Design the left front arm (as seen from the front) of a folding quadcopter. Datum: hinge axis and pod underside; u outward, v aft, z up, mm; angles from u toward v.

- Hinge: 4.2 post between body faces at z 1.45 and 8.55; folds 100° aft.
- Detent: a sprung body tongue, down to z 2.8, 2.5 wide with 45° flanks, 4.1 from the axis, at 210° open and 110° folded.
- Rotor axis at u 63.8: two bushes, 4 x 2.5 long, from z 5.05 and 14.6; a 16.5 gear wheel below z 2.7, its 5.2 hub below z 5.05. The rotor's hub plate turns over the motor, above z 20.6.
- Motor: 7 x 16, face down at z 3.4, 9.45 from the rotor axis at 114°.
- Leg: pivot along v at u 65.7, z 1.5, centred on v −11.5; tongue 3 thick, pins 2.4, from v −13.8 to −8.75. The leg folds 87° up toward the hinge; its heel, whose top corner stands 3.2 above the pivot and 7.6 outboard of it, swings out to 8.15 on the way; a 2 thick rubber pad, squeezed by 0.3, lies on its top flat, 1.7 above the pivot.
- Two 0.7 leads run from motor to hinge.
- A screwed cover closes everything below z 1.5.

Landing puts 5 N up through the leg, 69 from the hinge. 500,000 a year.

All but the upper bush goes in from below, so the arm is a hollow ABS moulding, open at z 1.5, with walls about 1 mm thick. It is 7.8 mm wide and drafted 2°.

The landing load is worst at the hinge: 5 N × 69 mm over a 7 mm knuckle is 49 N at each end. So the knuckle is 10 mm across, and the first 9 mm of the arm keep thick cheeks round a 3 mm channel for the leads; they thin out by 15 mm. Below z 3.2, where the leads go round it, the knuckle's foot is only 6.3 mm across; 49 N on the two sides of its 1 mm wall makes about 15 N/mm², and ABS yields near 40. The bore is 4.3 mm at its ends and drafted from both. Two notches catch the tongue; they are set 0.25 mm into its flank, so that it presses the arm on its stop.

The motor's seat rises as a 9.6 mm tower to z 20.4, with a 3 mm hole to push the motor out. Crush ribs grip motor and bushes. A roofed duct leads the wires down between motor and shaft, and two slots let air reach the can.

The leg's tongue sits between cheeks 3.2 mm apart.

CAD program (build123d, mm):

```python
"""Front left arm. It is drawn as its right-hand twin, with x = u and y = v; the mirror at the end turns y forward, so that y = -v in the result."""

import functools
import math
from collections import namedtuple
from build123d import *

WALL = 1.0  # ABS mouldings
Screw = namedtuple("Screw", "d pilot clear sink boss")
SMALL = Screw(1.4, 1.1, 1.6, 2.9, 3.0)  # wafer-head tapping screw: thread, pilot hole, clearance hole, counterbore, boss
PILOT_DEPTH, PIN_DRAFT = 3.9, 0.6  # of the small screws' holes
LEAD_IN = 0.3  # chamfer of pins and bores
CRUSH_D, CRUSH = 0.9, 0.05  # ribs in the seats of motor and bushes, and how far they are crushed; each of these is also trapped both ways
Arm = namedtuple("Arm", "hinge base length sweep fold motor rib side belly block cam detent screw")
FRONT = Arm(hinge=(20, -44), base=28, length=63.8, sweep=-20, fold=100, motor=114, rib=-108,
            side=((0, 1.5, 8.5), (5.8, 1.5, 8.5), (7.5, 1.5, 10), (59, 1.5, 10)), belly=((7, 0), (13, -1.4), (56, 0)),
            block=((-1.7, -5, 0), (-1.7, -15, 1.2), (13, -15, 0.6), (13, -9, 0), (12.3, 3, 0.6), (4, 7.5, 0)), cam=(3.2, 4.4), detent=190, screw=(8.4, -7.4))
ARM_SPLIT = 1.5  # arm on cover
ARM_W, ARM_DRAFT, ARM_EDGE = 7.8, 2, 0.7
KNUCKLE_D, KNUCKLE_HUB_D, RELIEF_D, POST_D, STUB_H = 10, 6.4, 8, 4.2, 3.3
POST_PLAY, KNUCKLE_PLAY = 0.1, 0.05  # across a knuckle's bore at both its ends, and over and under it: a hand-set hinge, which its detent keeps from rattling
END_PLAY = 0.15  # each side of a shaft or blade
NECK_L, CHANNEL_W, LEAD_WAY_H = 12, 3, 1.7  # the arm is thick-walled round its leads near the hinge
DETENT_R, DETENT_W, DETENT_PRELOAD = 4.1, 2.5, 0.25  # its nose, from the hinge
NOTCH_SPARE = 0.5  # by which each notch runs on past its stop
POD_R, POD_WAIST, POD_CROWN_R, POD_H = 9.8, (8.7, 12.5), 7.3, 17
POD_STEP_R, POD_STEP_Z, POD_STEP = 7.7, 15.7, 0.3  # the ledge round its crown
BLOCK_H = 6.5
RIB_R, RIB_D, RIB_STEP_Z, RIB_TOP_D, RIB_H = 8.6, 3.8, 7, 2.4, 13.5
TOWER_R, TOWER_H, TOWER_PORT_D = 4.8, 20.4, 3  # motor seat behind the rotor shaft, and the hole that its motor is pushed out by
DUCT_R, DUCT_W, MOTOR_GRIP = 3.65, 2.4, 2.8  # the leads go down a roofed duct between rotor shaft and motor
MOTOR_VENT_W, MOTOR_VENT_Z, MOTOR_VENT_TURN = 3, 7, 60  # let the rotor's wash reach the can
COVER_SCREWS = (17, -14)  # from the hinge and from the rotor axis
LEG_PIVOT, LEG_PLANE = 1.9, -11.5  # from the rotor axis
LEG_T = 3
LEG_PIN_D, LEG_PINS, LEG_FLAT = 2.4, (-2.75, 2.3), 1.7
LEG_POCKET = (-2.45, 8.35)  # from the pivot
LEG_PAD_T = 2
LEG_PAD_SQUEEZE = 0.3
PIN_PLAY = 0.2  # the leg's pins in their bore, and its tongue between the cheeks
MODULE = 0.3
PINION_TEETH = 9
WHEEL_TEETH = 54
CENTRES = MODULE * (PINION_TEETH + WHEEL_TEETH) / 2
MOTOR_D = 7
MOTOR_L = 16
MOTOR_Z = 3.4
PRESS_FIT = 0.03  # ribbed seats of motor and bushes
WHEEL_Z = 1.3
WHEEL_HUB_L = 3.6
BUSH_D = 4
BUSH_L = 2.5
BUSH_Z = (WHEEL_Z + WHEEL_HUB_L + END_PLAY, POD_H + 0.1 - BUSH_L)
CUT = Mode.SUBTRACT


def tan(degrees):
    return math.tan(math.radians(degrees))


def polar(radius, degrees):
    return radius * math.cos(math.radians(degrees)), radius * math.sin(math.radians(degrees))


def both(x, *rest):
    """A value and its negative, here the angles of the two vents."""
    return [(x, *rest), (-x, *rest)]


def oblong(width, length, x=0, y=0, r=0):
    return [(x + i * width / 2, y + j * length / 2, r) for i, j in ((1, -1), (1, 1), (-1, 1), (-1, -1))]


def outline(corners, z=0, inset=0):
    """A face through anticlockwise corners (x, y, radius), drawn in by inset."""
    points, turns = [Vector(x, y, z) for x, y, _ in corners], []
    for before, here, after, corner in zip(points[-1:] + points, points, points[1:] + points[:1], corners):
        a, b = (here - before).normalized(), (after - here).normalized()
        inward = Vector(-a.Y - b.Y, a.X + b.X, 0) / (1 + a.dot(b))
        tip, turn = here + inward * inset, math.atan2(a.cross(b).Z, a.dot(b))
        radius = max(corner[2] - math.copysign(1, turn) * inset, 0.2) if corner[2] else 0
        run = radius * math.tan(abs(turn) / 2)
        turns.append((tip - a * run, tip + (b - a).normalized() * radius * (1 / math.cos(turn / 2) - 1), tip + b * run, radius))
    edges = []
    for (start, middle, end, radius), following in zip(turns, turns[1:] + turns[:1]):
        edges += [Edge.make_three_point_arc(start, middle, end)] if radius else []
        edges.append(Edge.make_line(end, following[0]))
    return Face(Wire(edges))


def tapered(corners, *levels):
    """A drafted extrusion of an outline through levels (z, inset)."""
    return Solid.make_loft([outline(corners, z, inset).outer_wire() for z, inset in levels], ruled=True)


def prism(corners, z0, z1, inset=0):
    return Solid.extrude(outline(corners, z0, inset), (0, 0, z1 - z0))


def faceted(sections):
    """A ruled loft through polygons."""
    return Solid.make_loft([Wire.make_polygon(points) for points in sections], ruled=True)


def peg(x, y, z0, z1, d0, d1=None):
    """An upright round, d0 across at z0 and d1 at z1."""
    foot = Plane((x, y, z0))
    return Solid.make_cone(d0 / 2, d1 / 2, z1 - z0, foot) if d1 and d1 != d0 else Solid.make_cylinder(d0 / 2, z1 - z0, foot)


def rounds(places, *stations):
    """Upright rounds through stations (z, diameter)."""
    stations = sorted(stations)
    return [peg(x, y, z0, z1, d0, d1) for x, y in places for (z0, d0), (z1, d1) in zip(stations, stations[1:])]


def bosses(places, z0, z1, d0, d1=None):
    add([peg(x, y, z0, z1, d0, d1) for x, y in places])


def holes(places, z0, z1, d0, d1=None):
    add([peg(x, y, z0, z1, d0, d1) for x, y in places], mode=CUT)


def pilots(places, mouth, floor, screw):
    """Drafted holes that a tapping screw forms its thread in."""
    (z0, d0), (z1, d1) = sorted([(mouth, screw.pilot + 0.05), (floor, screw.pilot + 0.05 - 2 * abs(floor - mouth) * tan(PIN_DRAFT))])
    holes(places, z0, z1, d0, d1)


def crush_ribs(place, seat_d, mouth, floor):
    """Three round ribs with a lead-in, which grip what is pushed into a seat."""
    spots = [tuple((place * Pos(*polar((seat_d + CRUSH_D) / 2 - CRUSH, turn))).position)[:2] for turn in (0, 120, 240)]
    lead_in = mouth + math.copysign(0.6, floor - mouth)
    (z0, d0), (z1, d1) = sorted([(mouth, CRUSH_D - 0.4), (lead_in, CRUSH_D)])
    bosses(spots, z0, z1, d0, d1)
    bosses(spots, *sorted((lead_in, floor)), CRUSH_D)


def knuckle_span(arm):
    """Heights of a knuckle's lower and upper face above the floor."""
    return arm.base + arm.side[0][1], arm.base + max(arm.side[0][2], arm.cam[1])


def half_width(z):
    return ARM_W / 2 - (z - ARM_SPLIT) * tan(ARM_DRAFT)


def bore_half(places, mouth, floor, d):
    """A bore with a chamfered mouth, drafted like its pin."""
    return rounds(places, (mouth, d + 2 * LEAD_IN), (mouth + math.copysign(LEAD_IN, floor - mouth), d), (floor, d - 2 * abs(floor - mouth) * tan(PIN_DRAFT)))


def detent_notch(arm, end):
    """Only the flank that faces the other end of the fold touches the tongue."""
    floor, near, far = DETENT_R + 0.1, DETENT_W / 2 + 0.1 - DETENT_PRELOAD, DETENT_W / 2 + NOTCH_SPARE
    notch = prism([(floor, -near, 0), (floor + 1, -near - 1, 0), (floor + 1, far + 1, 0), (floor, far, 0)], *arm.cam)
    return Rot(0, 0, arm.detent - arm.sweep - end) * (notch if (arm.fold > 0) == (end == 0) else notch.mirror(Plane.XZ))


def along_y(shape):
    """Turns a shape drawn in x, z and -y upright."""
    return Plane.XZ.location * shape


def beam(arm, inset=0.0):
    sections = []
    for u, low, top in arm.side:
        low, top, edge = (low, top, ARM_EDGE) if not inset else (ARM_SPLIT, top - 1.05 * inset, ARM_EDGE / 3)
        half = [(half_width(low) - inset, low), (half_width(top - edge) - inset, top - edge), (half_width(top - edge) - inset - edge, top)]
        sections.append([(u + 0.4 * inset * bool(u), v, z) for v, z in half + [(-v, z) for v, z in reversed(half)]])
    return faceted(sections)


def pod(arm, inset=0.0):
    crown = [(POD_CROWN_R - inset, POD_H - inset, 0.4)] if inset else [(POD_STEP_R, POD_STEP_Z, 0), (POD_STEP_R - POD_STEP, POD_STEP_Z, 0), (POD_CROWN_R - 0.1, POD_H, 0.9)]
    profile = [(0, ARM_SPLIT, 0), (POD_R - inset, ARM_SPLIT, 0), (POD_WAIST[0] - inset, POD_WAIST[1] - 0.2 * inset, 8), *crown, (0, POD_H - inset, 0)]
    return Pos(arm.length, 0, 0) * Solid.revolve(along_y(outline(profile)), 360, Axis.Z)


def block(arm, *levels):
    return Pos(arm.length, 0, 0) * tapered(arm.block, *levels)


def motor_place(arm):
    """Origin on the motor's axis, x pointing away from the rotor shaft."""
    return Location((arm.length, 0, 0), (0, 0, arm.motor)) * Pos(CENTRES, 0, 0)


def rib_place(arm):
    u, v = polar(RIB_R, arm.rib)
    return [(arm.length + u, v)]


def cover_screws(arm):
    return [(COVER_SCREWS[0], 0), (arm.length + COVER_SCREWS[1], 0), (arm.length + arm.screw[0], arm.screw[1])]


def lead_way(arm):
    """Takes the leads out of the channel and round the knuckle's foot, on the side that the arm folds to."""
    top = arm.side[0][1] + LEAD_WAY_H
    way = tapered([(0, -7, 0), (0, 0, 0), (5.8, 0, 0), (5.8, CHANNEL_W / 2 - 0.2, 0), (3.2, 3.4, 0), (3.2, 7, 0), (-7, 7, 0), (-7, -7, 0)], (ARM_SPLIT, 0), (top, 0.06))
    return (way if arm.fold > 0 else way.mirror(Plane.XZ)) - peg(0, 0, 0, top, KNUCKLE_HUB_D - 0.1, KNUCKLE_HUB_D + 0.1)


def knuckle_relief(arm):
    """Frees the detent's tongue but for its tip, so that it bends over its whole length."""
    root, band = (arm.side[0][2], arm.cam[1]) if arm is FRONT else (ARM_SPLIT, arm.cam[0])
    room = tapered(oblong(6, 14, 3.6), *sorted([(root, 0), (band, 0.15)]))
    (z0, d0), (z1, d1) = sorted([(root, RELIEF_D - 0.2), (band, RELIEF_D + 0.1)])
    return Rot(0, 0, arm.detent - arm.sweep - arm.fold / 2) * room - peg(0, 0, z0, z1, d0, d1)


def motor_vents(arm):
    return [motor_place(arm) * Rot(0, 0, turn) * tapered(oblong(3, MOTOR_VENT_W, MOTOR_D / 2 + 1, 0, 0.3), (MOTOR_VENT_Z, 0), (TOWER_H + 0.5, -0.15)) for turn, in both(MOTOR_VENT_TURN)]


def motor_port(arm):
    return motor_place(arm) * peg(0, 0, MOTOR_Z + MOTOR_L, TOWER_H, TOWER_PORT_D)


def lead_duct(arm, *levels):
    """Lies between the rotor shaft and the motor's seat."""
    length = CENTRES - DUCT_R - 2
    return motor_place(arm) * tapered(oblong(length, DUCT_W, -2 - length / 2, 0, 0.5), *levels)


def leg_pocket(arm, end=LEG_POCKET[1]):
    """Takes the leg's tongue, its heel and its rubber pad."""
    start, roof_z = LEG_POCKET[0], ARM_SPLIT + LEG_FLAT + LEG_PAD_T - LEG_PAD_SQUEEZE
    return tapered(oblong(end - start, LEG_T + PIN_PLAY, arm.length + LEG_PIVOT + (start + end) / 2, LEG_PLANE), (-1, -0.06), (roof_z, 0))


def leg_bore(arm):
    """Blind toward the front."""
    return along_y(peg(arm.length + LEG_PIVOT, ARM_SPLIT, LEG_PINS[0] - LEG_PLANE - 1, LEG_PINS[1] - LEG_PLANE + PIN_PLAY / 2, LEG_PIN_D + PIN_PLAY))


@functools.cache
def arm_shell(arm):
    low, top = (z - arm.base for z in knuckle_span(arm))
    axis, motor = [(arm.length, 0)], [tuple(motor_place(arm).position)[:2]]
    with BuildPart() as room:
        add([beam(arm, WALL), pod(arm, WALL), block(arm, (ARM_SPLIT, WALL), (BLOCK_H - WALL, WALL + 0.15))])
        for side in (1, -1):  # the neck's thick walls run out into the thin ones
            cheek = [(-1, CHANNEL_W / 2, 0), (NECK_L - 3, CHANNEL_W / 2, 0), (NECK_L + 3, ARM_W / 2, 0), (-1, ARM_W / 2, 0)]
            add(tapered([(u, side * v, r) for u, v, r in cheek[::side]], (ARM_SPLIT, 0), (POD_H, -0.2)), mode=CUT)
        holes([(0, 0)], ARM_SPLIT, POD_H, KNUCKLE_HUB_D, KNUCKLE_HUB_D + 0.4)
        holes(motor, MOTOR_Z, POD_H, 2 * TOWER_R + 0.05, 2 * TOWER_R + 0.35)
        holes(axis, BUSH_Z[0] + 0.1, POD_H, BUSH_D + 2 * WALL - 0.1, BUSH_D + 2 * WALL + 0.15)
        holes(cover_screws(arm), ARM_SPLIT, POD_H, SMALL.boss, SMALL.boss + 0.3)
        if arm is FRONT:
            add(tapered(oblong(18, 8, arm.length + 6, LEG_PLANE - LEG_PINS[0] + 0.1 - 4), (ARM_SPLIT, 0), (BLOCK_H, -0.1)), mode=CUT)  # cheeks of the leg's pocket
    with BuildPart() as body:
        add([beam(arm), pod(arm), block(arm, (ARM_SPLIT, 0), (BLOCK_H - 0.4, 0.15), (BLOCK_H, 0.5))])
        bosses([(0, 0)], low, top, KNUCKLE_D, KNUCKLE_D - 0.2)
        bosses(motor, ARM_SPLIT, TOWER_H - 0.6, 2 * TOWER_R, 2 * TOWER_R - 0.4)
        bosses(motor, TOWER_H - 0.6, TOWER_H, 2 * TOWER_R - 0.4, 2 * TOWER_R - 1.2)
        add(lead_duct(arm, (POD_H - WALL / 2, -WALL - 0.1), (TOWER_H, -WALL)))
        bosses(rib_place(arm), ARM_SPLIT, RIB_STEP_Z, RIB_D, RIB_D - 0.4)
        bosses(rib_place(arm), RIB_STEP_Z, RIB_H, RIB_TOP_D, RIB_TOP_D - 0.6)
        add(room.part, mode=CUT)
        # knuckle: a bore that is drafted from both ends, way out for the leads, and a notch for each end of the fold
        for mouth in (low, top):
            add(bore_half([(0, 0)], mouth, low - KNUCKLE_PLAY + STUB_H, POST_D + POST_PLAY), mode=CUT)
        add([lead_way(arm), knuckle_relief(arm), detent_notch(arm, 0), detent_notch(arm, arm.fold)], mode=CUT)
        # motor seat with its lead-in, and the two bush seats
        grip = MOTOR_Z + MOTOR_L - MOTOR_GRIP
        holes(motor, ARM_SPLIT, grip - 0.4, MOTOR_D + 0.45, MOTOR_D + 0.17)
        holes(motor, grip - 0.4, grip, MOTOR_D + 0.17, MOTOR_D - PRESS_FIT)
        holes(motor, grip, MOTOR_Z + MOTOR_L, MOTOR_D - PRESS_FIT)
        crush_ribs(motor_place(arm), MOTOR_D, MOTOR_Z + 0.2, MOTOR_Z + MOTOR_L)
        add([lead_duct(arm, (MOTOR_Z - 1, -0.2), (MOTOR_Z + MOTOR_L, 0)), motor_port(arm), *motor_vents(arm)], mode=CUT)
        holes(axis, BUSH_Z[0], BUSH_Z[0] + BUSH_L, BUSH_D - PRESS_FIT)
        holes(axis, BUSH_Z[1], POD_H, BUSH_D - PRESS_FIT)
        crush_ribs(Pos(arm.length, 0), BUSH_D, BUSH_Z[0] + 0.3, BUSH_Z[0] + BUSH_L)
        crush_ribs(Pos(arm.length, 0), BUSH_D, POD_H - 0.2, BUSH_Z[1])
        holes(axis, BUSH_Z[0] + BUSH_L, BUSH_Z[1], BUSH_D - 0.6, BUSH_D - 0.8)
        pilots(cover_screws(arm), ARM_SPLIT, ARM_SPLIT + PILOT_DEPTH, SMALL)
        if arm is FRONT:
            add([leg_pocket(arm), leg_bore(arm)], mode=CUT)
    return body.part


def make_front_right_arm():
    return arm_shell(FRONT)


shape = make_front_right_arm()
plane = Plane.XZ

with BuildPart() as other:
    add(shape)
    mirror(about=plane, mode=Mode.REPLACE)

result = other.part
```
